Design the beam that holds a fan-shaped solar array out from a rover's body. Distances run from the array's hub axis, heights from the hub drive's output face. At the hub the beam is welded to a flat on the drive's ring, 35.5 mm out and 17 to 62 mm below; the drive's flange above that reaches 41 mm out. At the far end it is welded to a housing at 1,145 mm, between 80 mm below and 15 mm above. A bearing bracket hangs there on two M5 screws at 1,096 and 1,130 mm, 203 mm below. The first strip of array fabric is bonded along the upper edge, which must fall outward at 2° from 3 mm above the face. The launch lock's pin needs a 10 mm hole near the hub, 70 mm out and 36 mm below. The hub end weighs 100 N on Earth and pushes sideways with 34 N on a 20° slope. Two are made yearly.

The beam is a single 10 mm plate of 6061-T6 standing on edge, with its profile milled so that one piece meets the ring, the housing, the bracket and the fabric. Near the hub the upper edge drops to 21 mm below the face, which clears the drive's flange. At the far end a deep apron reaches down to the bracket's screws.

Six slots 36 mm wide lighten the web. At the last one the two remaining strips total about 30 mm of depth. Upright bending there is 96 N m over strips 51 mm apart, about 15 MPa.

Sideways load decides the thickness. It makes 33 N m on 30 × 10² / 6 = 500 mm³, which is 66 MPa. A 5 mm plate would see about 264 MPa, above the alloy's yield of some 240.

The weld at the housing has the least in hand, since welding softens the alloy to a yield of some 105 MPa. The beam's end meets the housing over 45 mm of height. Sideways load makes 39 N m there on 45 × 10² / 6 = 750 mm³, which is 52 MPa. If the bracket took none of the upright bending, its 115 N m on 10 × 45² / 6 = 3,375 mm³ would add 34 MPa, 86 in all. That holds only if the weld goes through the plate's full thickness.

CAD program (OpenSCAD, mm):

```openscad
/*
Boom. x runs from the hub to the housing, y up from the hub drive's output face. The array opens like a fan, on spars that turn about the hub and close up beside the boom. The hole by the hub takes the launch lock's pin.
*/

$fn = 96;

CLEARANCE = 5.5;  // M5
FAN_Z = 1145;
FAN_DROOP = 2;
FAN_BEND_AT = 60;
ROOT_T = 4;
WASHER_T = 1;
AXLE_SHOULDER = 4;
BASE_W = 86;
BRACKET_Z = 934;
BRACKET_T = 16;
BOOM_L = 1188;
BOOM_T = 10;
LEVEL = ROOT_T + WASHER_T;  // the spars' roots lie one above the other
RING_FLAT = 35.5;
BOOM_END = BOOM_L - BASE_W / 2;
apron = BRACKET_Z - FAN_Z;
eps = 0.1;

function xy(row) = [row[0], row[1]];
function unit(v) = v / norm(v);

// The arc of radius r that rounds corner p between its neighbours a and b.
function rounded(a, p, b, r, steps = $fn / 4) =
    let (
        u = unit(a - p),
        v = unit(b - p),
        half = acos(u * v) / 2,
        centre = p + unit(u + v) * r / sin(half),
        start = p + u * r / tan(half) - centre,
        from = atan2(start[1], start[0]),
        turn = sign(cross(p - a, b - p)) * (180 - 2 * half)
    )
    [for (i = [0 : steps])
        let (t = from + turn * i / steps)
        centre + r * [cos(t), sin(t)]];

// A flat shape; each corner is [x, y] or [x, y, radius].
module outline(rows) {
    n = len(rows);
    polygon([
        for (i = [0 : n - 1])
            each len(rows[i]) == 3
                ? rounded(xy(rows[(i + n - 1) % n]), xy(rows[i]), xy(rows[(i + 1) % n]), rows[i][2])
                : [rows[i]]
    ]);
}

module hole(at, d) {
    translate([at[0], at[1], -BOOM_T / 2 - eps])
        cylinder(d = d, h = BOOM_T + 2 * eps);
}

function droop(r) = -max(r - FAN_BEND_AT, 0) * tan(FAN_DROOP);

// The underside of a spar's root; the boom counts as spar 0.
function spar_level(k) = AXLE_SHOULDER + (k - 1) * LEVEL;

function top(x) = [x, spar_level(0) + ROOT_T + droop(x)];

// The middle line of the slots.
function slot_y(x) = -27 - 0.0345 * (x - 41);

difference() {
    linear_extrude(BOOM_T, center = true)
        outline([
            [RING_FLAT, -58],
            [BOOM_END - 150, -96, 80],
            [BOOM_END - 65, apron, 4],
            [BOOM_END, apron],
            top(BOOM_END),
            top(FAN_BEND_AT + 5),
            [51, -21, 3],
            [RING_FLAT, -21]
        ]);

    // launch lock's pin
    hole([70, -36], 10);

    for (x = [110 : 150 : 999])
        hull()
            for (end = [x, x + 100])
                hole([end, slot_y(end)], 36);

    // bracket screws
    for (x = [-58, -92])
        hole([BOOM_L + x, apron + BRACKET_T / 2], CLEARANCE);
}
```
